A small petrol aircraft has its engine bolted to a plywood firewall, with two hot silencers just ahead of it. The plastic body shells end at the firewall's edge and need shielding from that heat. Spilt petrol from the filler must drip clear of them too.

Positions are x from the middle and z from the floor, in mm, on the firewall's front face.
- Body outline there: an oval 130 wide, from z = 198 to 343.
- Silencers: x = 37 to 87 on both sides, z = 301 to 343, their ends 20 ahead on one side and 32 on the other.
- Engine mounts: 15 mm rubber bushes at x = ±35, z = 230 and 300, with 20 mm flanges that clamp whatever lies under them.
- Throttle rod: 15 mm hole at (22, 313).
- Grommets with 13 mm flanges: (-16, 319), (44, 265), (-44, 265).
- Nut flanges, 15 mm: (6, 262), (-14, 262).
- Filler valve, M10: (-12, 217).
- 120 a year.

The shield has to reflect heat, shrug off petrol and add little under the engine's mounts. I use 1 mm aluminium 5052-H32, cut flat by laser and left bright, since bare metal radiates and absorbs less heat than paint.

The plate follows the body's oval. Two ears widen it to 168 mm between z = 296 and 332, behind the silencers, where the shells' edge is most exposed. Below, a lip 40 mm wide runs down to z = 186, 12 mm under the body, so petrol from the filler drips off metal.

It needs no fasteners: the four bush flanges clamp it around 15 mm holes. Grommets and nut flanges must seat on the plywood itself, so they get 14 and 16 mm holes. The filler passes through a 10.3 mm hole and clamps the plate there as well.

The model, in build123d:

```python
"""Heat shield. Clamped on the firewall by the engine's bushes. It keeps the silencers' heat off the shells' rim, and spilt petrol drips from its lip.

Drawn lying flat: x runs to the aircraft's left, y is the height above the floor (the brief's z), and z runs forward from the firewall's front face."""

import math
from build123d import *

ADD = Mode.ADD
CUT = Mode.SUBTRACT
THRUST_Z = 265
FULLNESS = (2.3, 2.6)  # of the pod's section, above and below its widest line
POD = [  # station, half width, top, bottom
    (-25, 48, 326, 213), (0, 65, 343, 198), (30, 78, 356, 185), (100, 95, 371, 165), (220, 109, 384, 148),
    (370, 118, 392, 140), (520, 119, 395, 140), (670, 111, 393, 153), (820, 91, 387, 197), (970, 64, 377, 256),
    (1100, 47, 369, 286), (1220, 40, 366, 295), (1320, 38, 365, 299), (1430, 35, 364, 303)]
SHIELD_T, SHIELD_EARS, SHIELD_LIP = 1, (168, (296, 332)), (40, (186, 215))  # width and heights: behind the silencers, and under the filler
MOUNT = [(x, z) for x in (35, -35) for z in (35, -35)]
BUSH_D = 15
THROTTLE_HOLE = (22, 313)  # in the firewall
GROMMETS = {"feed": (-16, 319), "sensor": (44, THRUST_Z), "generator": (-44, THRUST_Z)}
FILLER = (-12, 217)
BRACKET_SCREWS = [(x, 262) for x in (6, -14)]


def window(x, y, radius=0, mode=CUT):
    """A rectangle between limits, in a sketch."""
    with Locations((sum(x) / 2, sum(y) / 2)):
        size = abs(x[1] - x[0]), abs(y[1] - y[0])
        RectangleRounded(*size, radius, mode=mode) if radius else Rectangle(*size, mode=mode)


def holes(centres, d):
    with Locations(*centres):
        Circle(d / 2, mode=CUT)


def both(size):
    return -size / 2, size / 2


def faired(rows, at):
    """The values at a station, on curves through the rows that never overshoot them."""
    rates = [[(v - u) / (b[0] - a[0]) for u, v in zip(a[1:], b[1:])] for a, b in zip(rows, rows[1:])]
    slopes = [rates[0], *([2 * p * q / (p + q) if p * q > 0 else 0 for p, q in zip(a, b)] for a, b in zip(rates, rates[1:])), rates[-1]]
    k = min(max(sum(row[0] <= at for row in rows) - 1, 0), len(rows) - 2)
    step = rows[k + 1][0] - rows[k][0]
    t = (at - rows[k][0]) / step
    return [(1 + 2 * t) * (1 - t) ** 2 * a + t * (1 - t) ** 2 * step * p + t * t * (3 - 2 * t) * b + t * t * (t - 1) * step * q
            for a, b, p, q in zip(rows[k][1:], rows[k + 1][1:], slopes[k], slopes[k + 1])]


def spline(points, closed=False):
    return Edge.make_spline([Vector(p) for p in points], periodic=closed, parameters=list(range(len(points) + closed)))


def body_row(rows, y, inset=0):
    """Half width, top and bottom at a station, so far under the surface."""
    here, before, after = (faired(rows, y + step) for step in (0, -1, 1))
    return [v - way * inset * math.hypot(1, (b - a) / 2) for v, a, b, way in zip(here, before, after, (1, 1, -1))]


def oval(half, top, bottom, mid=None, fullness=FULLNESS, count=32):
    """Points (x, z) round a section of the fuselage."""
    mid, points = mid or (top + bottom) / 2, []
    for k in range(count):
        c, s = -math.cos(k * math.tau / count), -math.sin(k * math.tau / count)
        n = fullness[s < 0]
        r = (abs(c) ** n + abs(s) ** n) ** (-1 / n)
        points.append((half * r * c, mid + (top - mid if s > 0 else mid - bottom) * r * s))
    return points


def firewall_holes():
    return [([(x, THRUST_Z + z) for x, z in MOUNT] + [THROTTLE_HOLE], BUSH_D), (list(GROMMETS.values()), 10), ([FILLER], 10.3), (BRACKET_SCREWS, 5.5)]


with BuildPart() as shield:
    with BuildSketch():
        add(Face(Wire([spline(oval(*body_row(POD, 0)), True)])))
        for width, z in (SHIELD_EARS, SHIELD_LIP):
            window(both(width), z, 6, ADD)
        for (centres, d), room in zip(firewall_holes(), (0, 4, 0, 10.5)):  # grommets and tee nuts lie on the firewall itself
            holes(centres, d + room)
    extrude(amount=SHIELD_T)

result = shield.part
```
